This is the foot of a robot arm; it holds the first joint's drive. Heights start at the pedestal top, positions at the upright joint axis, y to the back.

- Pedestal: M12 on a 172 square, 8 mm dowels at x ±88, y 135.
- Drive, lowered in from above: flange 170, resting at 226, twelve M6 on 158, first at 15°. Its 139.7 body carries an O-ring 3.5 below the flange. A cable bracket reaches down to 40.
- Ring, 180 outside, from 262 to 288: its lowest 5.2 mm are bored 175.06, and a 1.5 pin at the front sets its angle.
- Flat connector panel, 146 x 224, at y 181, centred at 129: eight M4 at x 0 and ±68, 0 and ±107 from its middle. Its nuts reach 56 sideways and 93 down. It must earth the base.

Loads: 510 N m tilting, 800 N m about the axis. IP67, coolant. 400 a year.

The inside is wider than the drive's seat above it, so no cutter or plain die makes it in one piece. I cast it in A356 in sand, on its side, round one core. At 400 a year a pattern pays and a die does not. The outside has 1.2° of draft from the middle plane, and the walls are about 4.5 mm.

Milling then needs three sides only: sole, back and top. The seat ring is 12 mm thick, twice the M6 diameter, and its 140 bore is the O-ring's track. Above it the 170 bore leaves 5 mm of column wall. The top steps to 175 over 5 mm for the ring, with half of the pin's hole in it.

The foot is 17 mm at its sides, spot-faced to 16. With the arm over a corner, one screw sees 510 / 0.243 = 2.1 kN. A 118 x 196 window clears the panel's nuts and lets a hand in. The seal groove runs inside the eight screws, so their threads stay outside the sealed space. The panel frame is left bare for the earth.

The part in build123d (millimetres):

```python
"""Base."""

import math
from dataclasses import dataclass
from functools import cache
from build123d import *

J1_SEAM = 288
BOND = 0.06
LEAD_IN, EDGE, PAINTED_EDGE = 0.5, 0.3, 0.5  # chamfers
STOCK = 3
SPOT_FACE = 1.5
CORE_FILLET, DOWEL_PROUD = 3, 3
PITCH = {2: 0.4, 2.5: 0.45, 3: 0.5, 4: 0.7, 5: 0.8, 6: 1, 8: 1.25, 12: 1.75}
TAP_DRILL = {2: 1.6, 2.5: 2.05, 3: 2.5, 4: 3.3, 5: 4.2, 6: 5, 8: 6.8, 12: 10.2}
CLEARANCE = {2: 2.4, 2.5: 2.9, 3: 3.4, 4: 4.5, 5: 5.5, 6: 6.6, 8: 9, 12: 13.5}
FACE_GROOVE = {1: (1.5, 0.75), 1.5: (2, 1.15), 2: (3, 1.5)}
FOOT_WIDTH, FOOT_FRONT, FOOT_BACK, FOOT_HEIGHT, FOOT_CORNER = 204, 102, 181, 17, 12
FOOT_HOLES, FOOT_SCREW = 172, 12
FOOT_SEAT_D, FOOT_SEAT, FOOT_SEAT_RIM, FOOT_SEAT_EDGE, FOOT_EDGE = 20, 16, 17.5, 0.7, 1
FOOT_DOWEL, FOOT_DOWEL_DEPTH, FOOT_DOWEL_AT = 8, 8, (88, 135)
COLUMN_D, BOX_WIDTH, BOX_HEIGHT, BOX_EDGE = 180, 150, 245, 8
BASE_WALL, BASE_FLOOR, DRAFT = 4.5, 6, 1.2
WINDOW_WIDTH, WINDOW_HEIGHT, WINDOW_CORNER, WINDOW_FRAME = 118, 196, 14, 12
PANEL_MIDDLE = 129
PANEL_THREAD = 7.5
PANEL_CORD, PANEL_CORD_OFFSET = 2, 4
PANEL_SCREWS = [(x, z) for x in (-68, 0, 68) for z in (-107, 0, 107) if x or z]
KEY_GROOVE = 1.55
MARK_ANGLES = (180, -90, 0, 180, -90, 180)  # at each axis, a notch in the turning link meets one in the fixed link at zero
BORE_SEAL_WIDTH = 4
SPRING_GAP = 2
SHIELD_LIP = 2
ENCODER_END = 12.3


@dataclass(frozen=True)
class Board:
    """A round drive board with a cable hole, four screws and three notches for leads"""

    name: str
    d: float
    bore: float
    circle: float
    screw: float
    notch: tuple  # width, depth
    pair: float  # between the two screws that carry the cable bracket


LARGE_BOARD = Board("Arm drive board", 106, 28, 90, 3, (14, 11), 10)


@dataclass(eq=False)
class Drive:
    """One size of the joint drive. Z runs from its seat in the housing toward the output"""

    size: int
    ratio: int
    gear: tuple  # outside, screw circle, screw, flexspline cup, the housing's ring that it is screwed to
    stack: tuple  # thicknesses: cartridge flange, end shield, flexspline brim, roller bearing, circular spline
    spline: tuple  # outside, screw circle, number of screws, width of the output seal
    link: tuple  # output flange, screw circle, screw, number of screws, plate, dowel, dowel circle
    trenches: tuple  # in the output flange, circle and width: for the heads of the spline's screws, and for lightness
    motor: tuple  # cartridge, stator, rotor, lamination stack, end winding, lead hole, its circle
    shaft: tuple  # journal, bearing outside, bearing width, bore, cable bore, nose, outside of its seal
    snap_ring: tuple  # groove, thickness, width
    brake: tuple  # outside, length, screw
    torques: tuple  # N m: motor, brake, joint rated, joint peak
    board: Board
    shaft_relief: float = 0  # the motor shaft's wider bore behind the wave generator
    back_d: float = 0  # the cartridge's narrower end behind the stator
    neck: float = 0
    cooled: bool = False  # a bridge leads the heat of the board's MOSFETs into the cartridge

    def __post_init__(self):
        self.d, self.circle, self.screw, self.cup_d, self.seat_ring = self.gear
        self.spline_d, self.spline_circle, self.spline_screws, self.seal_width = self.spline
        self.boss_d, self.link_circle, self.link_screw, self.link_screws, self.plate, self.dowel, self.dowel_circle = self.link
        self.case_d, self.stator_d, self.rotor_d, self.iron, self.winding, self.lead_hole, self.lead_circle = self.motor
        self.shaft_d, self.bearing_d, self.bearing_width, self.shaft_bore, self.bore, self.nose_d, self.bore_seal_d = self.shaft
        self.brake_d, self.brake_length, self.brake_screw = self.brake
        # Levels ahead of the seat
        self.flange_top, self.shield_top, self.brim_top, self.ring_top = (sum(self.stack[:n]) for n in (1, 2, 3, 4))
        self.spline_top = sum(self.stack) + 1
        self.mouth = self.spline_top + self.screw
        self.lead_in = LEAD_IN if self.size < 32 else 2 * LEAD_IN
        self.face = self.mouth + max(7, self.screw + 2) + self.neck
        self.hub_room = self.face - self.lead_in - DOWEL_PROUD  # the pilot centres the link before the dowel enters
        self.skirt = self.mouth - self.seal_width - 1
        self.web_top, self.pilot_top = self.shield_top + 0.5, self.brim_top - 1
        self.front_bearing = self.flange_top + 1
        self.snap_level = self.front_bearing + self.bearing_width
        self.input_seal = self.snap_level + SHIELD_LIP
        self.wave_top, self.wave_hub = self.spline_top - 2.5, self.ring_top - 6
        self.nose_top = self.spline_top + BORE_SEAL_WIDTH - 1
        # Levels behind it
        self.iron_top = self.flange_top - 2 - self.winding
        self.iron_back = self.iron_top - self.iron
        self.floor = self.iron_back - self.winding - 1
        self.spring_seat = self.floor - self.bearing_width - SPRING_GAP
        self.back = self.spring_seat - 1
        self.brake_back = self.back - self.brake_length
        self.board_level = self.brake_back - (20 if self.cooled else 15)
        # Diameters that follow from the others
        self.tube_d, self.rotor_seat, self.hub_d, self.flats = self.bore + 2, self.shaft_d + 5, self.shaft_d - 1, self.shaft_d - 2
        self.tail_d, self.brim_bore = self.shaft_d - 2.5, self.spline_d + 4
        self.race = (self.bearing_d - self.shaft_d) * 0.3
        self.rim_d, self.abutment, self.retainer_d = self.d - 0.4, self.bearing_d - self.race - 0.4, self.bearing_d + 13
        self.brake_circle = self.brake_d - 2 * self.brake_screw - 1
        self.cord, self.groove_at = 2, -3.5
        self.groove_d = self.case_d - 1.5 * self.cord
        # The output face is sealed outside all of its screws; where the link's screws stand in the open, on both sides of these too
        cord = 1 if self.size < 32 else 1.5
        self.face_rings = [(sum(self.trenches[0]) + 2, cord)] + [(self.bore + 2, cord), (round(self.link_circle + 7.5), cord)] * bool(self.neck)
        self.hub_back, self.tube_top = self.face + self.plate + SPOT_FACE, self.mouth + 5
        self.tube_back = self.brake_back - ENCODER_END


SIZE_40 = Drive(40, 120, gear=(170, 158, 6, 102, 12), stack=(7, 5, 4, 24, 15), spline=(135, 122, 12, 13),
                link=(145, 94, 8, 12, 11, 6, 94), trenches=((122, 12), (64, 16)),
                motor=(140, 130, 80, 21, 7, 9, 96), shaft=(40, 52, 7, 31, 28, 35, 42), shaft_relief=34, back_d=110,
                snap_ring=(38.8, 1.5, 2.3), brake=(82, 20, 4), torques=(4.7, 5, 380, 800), board=LARGE_BOARD, cooled=True)


def seat_plane(drive, mouth, axis, plugs):
    """The seat of a drive whose output seal ends at the point mouth; its tall plugs lie toward plugs."""
    return Plane(mouth, x_dir=plugs, z_dir=axis).offset(-drive.mouth)


X, Y, Z = Vector(1, 0, 0), Vector(0, 1, 0), Vector(0, 0, 1)
J1_LIP = (175, 5)
BASE_RING = (COLUMN_D, 26)
J1_SEAT = seat_plane(SIZE_40, Z * J1_SEAM, Z, Y)
BASE_END = SIZE_40.mouth - BASE_RING[1] + J1_LIP[1]


def corners(outline):
    """A closed outline of (diameter, z) or (diameter, z, chamfer) as plain (diameter, z) corners."""
    points = []
    for k, (d, z, *chamfer) in enumerate(outline):
        if not chamfer:
            points.append((d, z))
            continue
        for next_d, next_z, *_ in (outline[k - 1], outline[(k + 1) % len(outline)]):
            share = chamfer[0] / math.hypot((next_d - d) / 2, next_z - z)
            points.append((d + (next_d - d) * share, z + (next_z - z) * share))
    return points


def profile(*outline, at=Plane.XY):
    """The half section of a round piece or bore about the Z axis of a plane."""
    with BuildSketch(Plane(at.origin, x_dir=at.x_dir, z_dir=-at.y_dir)) as half:
        with BuildLine():
            Polyline([(d / 2, z) for d, z in corners(outline)], close=True)
        make_face()
    return half.sketch


def axis_of(plane):
    return Axis(plane.origin, plane.z_dir)


def on_circle(d, count=1, start=0):
    angles = [math.radians(start + 360 * k / count) for k in range(count)]
    return [(d / 2 * math.cos(a), d / 2 * math.sin(a)) for a in angles]


def discs(spots, d, z=0, at=Plane.XY):
    with BuildSketch(at.offset(z)) as pattern:
        with Locations(*spots):
            Circle(d / 2)
    return pattern.sketch


def drill(spots, d, start, end, at=Plane.XY):
    extrude(discs(spots, d, start, at), end - start, dir=at.z_dir, mode=Mode.SUBTRACT)


def tap_blind(spots, screw, start, end, at=Plane.XY):
    """A thread from start to end, with the tap drill three pitches deeper."""
    drill(spots, TAP_DRILL[screw], start, end + math.copysign(3 * PITCH[screw], end - start), at)
    drill(spots, screw, start, end, at)


def countersink(spots, d, z, size, side=1, at=Plane.XY):
    """Chamfers the mouths of holes in a face at z that looks toward side."""
    with Locations(*[at.location * Pos(x, y, z) * Rot(X=90 + 90 * side) for x, y in spots]):
        Cone(d / 2 + size, d / 2 - size / 2, 1.5 * size, align=(Align.CENTER, Align.CENTER, Align.MIN), mode=Mode.SUBTRACT)


def key_spot(lip, angle=0):
    return on_circle(lip[0] + BOND / 2, 1, angle)


CENTRE = [(0, 0)]


def gear_spots(s):
    return on_circle(s.circle, 12, 15)


PANEL = Plane((0, FOOT_BACK, PANEL_MIDDLE), x_dir=-X, z_dir=Y)
FOOT_SPOTS = [(x * FOOT_HOLES / 2, y * FOOT_HOLES / 2) for x, y in ((1, 1), (-1, 1), (-1, -1), (1, -1))]
FOOT_DOWELS = [(side * FOOT_DOWEL_AT[0], FOOT_DOWEL_AT[1]) for side in (1, -1)]


def seat_bore(s, end):
    """The bore that takes a drive: the gear's pilot, the seat, and the track of the cartridge's O-ring."""
    return [(s.d + 2 * LEAD_IN, end), (s.d, end - LEAD_IN), (s.d, 0), (s.case_d, 0, LEAD_IN), (s.case_d, -s.seat_ring - 1)]


def cut_seat(s, end, at):
    revolve(profile((0, end), *seat_bore(s, end), (0, -s.seat_ring - 1), at=at), axis_of(at), mode=Mode.SUBTRACT)
    drill(gear_spots(s), s.screw, 0, -s.seat_ring - 2, at)


@cache
def base_outside():
    """Foot, box and column as cast: parted at x = 0, with stock below and behind."""
    rise = FOOT_WIDTH / 2 * math.tan(math.radians(DRAFT))
    back, low = FOOT_BACK + STOCK + rise, -STOCK - rise
    with BuildPart() as casting:
        with BuildSketch(Plane.YZ):
            with Locations((-FOOT_FRONT - rise, low)):
                Rectangle(FOOT_FRONT + rise + back, FOOT_HEIGHT + rise - low, align=Align.MIN)
        extrude(amount=FOOT_WIDTH / 2, both=True, taper=DRAFT)
        fillet([e for e in casting.edges() if abs(e.center().X) > FOOT_WIDTH / 2 - 1 and e.length < 2 * FOOT_HEIGHT], FOOT_CORNER)
        with BuildSketch(Plane.YZ):
            with Locations((0, FOOT_HEIGHT / 2)):
                Rectangle(back, BOX_HEIGHT - FOOT_HEIGHT / 2, align=Align.MIN)
        extrude(amount=BOX_WIDTH / 2, both=True, taper=DRAFT)
        fillet([e for e in casting.edges().filter_by(Axis.Y) if e.center().Z > BOX_HEIGHT / 2 and abs(e.center().X) > 1], BOX_EDGE)
        extrude(discs(CENTRE, COLUMN_D), J1_SEAM - BASE_RING[1])
        roots = [e for e in casting.edges() if abs(e.center().Z - FOOT_HEIGHT - 1) < 2 and e.length > FOOT_HEIGHT]
        fillet([e for e in roots if abs(abs(e.center().X) - BOX_WIDTH / 2) < 0.1
                or abs(math.hypot(e.center().X, e.center().Y) - COLUMN_D / 2) < 0.1], 4)
        shoulders = casting.edges().filter_by_position(Axis.Z, BOX_HEIGHT - BOX_EDGE, BOX_HEIGHT)
        fillet([e for e in shoulders if abs(math.hypot(e.center().X, e.center().Y) - COLUMN_D / 2) < 0.1], 3)
        fillet([e for e in casting.edges() if e.center().Z > FOOT_HEIGHT - 1 and abs(e.center().X) > FOOT_WIDTH / 2 - 1], FOOT_EDGE)
    return casting.part


@cache
def base_room():
    """What the base's core leaves"""
    under_seat = J1_SEAT.origin.Z - SIZE_40.seat_ring
    with BuildPart() as hollow:
        with BuildSketch(Plane.XY.offset(BASE_FLOOR)):
            RectangleRounded(BOX_WIDTH - 2 * BASE_WALL, FOOT_BACK - WINDOW_FRAME, 4, align=(Align.CENTER, Align.MIN))
        extrude(amount=BOX_HEIGHT - 1 - BASE_WALL - BASE_FLOOR)
        fillet(hollow.edges().group_by(Axis.Z)[-1], 4)
        extrude(discs(CENTRE, COLUMN_D - 2 * BASE_WALL, BASE_FLOOR), under_seat - BASE_FLOOR)
        fillet(hollow.edges().group_by(Axis.Z)[0], 3)
        drill(CENTRE, COLUMN_D + 1, under_seat, BOX_HEIGHT)
        fillet(hollow.edges().filter_by_position(Axis.Z, under_seat - 1, under_seat + 1).sort_by(Axis.Y)[0], CORE_FILLET)
    return hollow.part


def window(grow=0):
    with BuildSketch() as opening:
        RectangleRounded(WINDOW_WIDTH + 2 * grow, WINDOW_HEIGHT + 2 * grow, WINDOW_CORNER + grow)
    return opening.sketch


@cache
def make_base():
    with BuildPart() as base:
        add(base_outside())
        split(bisect_by=Plane.XY)
        split(bisect_by=PANEL, keep=Keep.BOTTOM)
        sole, frame = base.faces().sort_by(Axis.Z)[0], base.faces().sort_by(Axis.Y)[-1]
        chamfer(sole.edges() + frame.edges(), PAINTED_EDGE)
        extrude(discs(CENTRE, J1_LIP[0], BASE_END, J1_SEAT), -J1_LIP[1])
        add(base_room(), mode=Mode.SUBTRACT)
        extrude(PANEL * window(), -WINDOW_FRAME, mode=Mode.SUBTRACT)
        cut_seat(SIZE_40, BASE_END, J1_SEAT)
        drill(key_spot(J1_LIP, MARK_ANGLES[0]), KEY_GROOVE, BASE_END, BASE_END - J1_LIP[1], J1_SEAT)
        tap_blind(PANEL_SCREWS, 4, 0, -PANEL_THREAD, PANEL)
        width, depth = FACE_GROOVE[PANEL_CORD]
        with BuildSketch(PANEL):
            add(window(PANEL_CORD_OFFSET + width / 2))
            add(window(PANEL_CORD_OFFSET - width / 2), mode=Mode.SUBTRACT)
        extrude(amount=-depth, mode=Mode.SUBTRACT)
        drill(FOOT_SPOTS, CLEARANCE[FOOT_SCREW], 0, FOOT_SEAT)
        drill(FOOT_SPOTS, FOOT_SEAT_D, FOOT_SEAT, FOOT_SEAT_RIM)
        drill(FOOT_SPOTS, FOOT_SEAT_D + 2 * FOOT_SEAT_EDGE, FOOT_SEAT_RIM, 2 * FOOT_HEIGHT)
        countersink(FOOT_SPOTS, FOOT_SEAT_D, FOOT_SEAT_RIM, FOOT_SEAT_EDGE)
        drill(FOOT_DOWELS, FOOT_DOWEL, 0, FOOT_DOWEL_DEPTH)
        countersink(FOOT_SPOTS, CLEARANCE[FOOT_SCREW], FOOT_SEAT, EDGE)
        countersink(FOOT_SPOTS, CLEARANCE[FOOT_SCREW], 0, LEAD_IN, -1)
        countersink(FOOT_DOWELS, FOOT_DOWEL, 0, LEAD_IN, -1)
    return base.part


result = make_base()
```
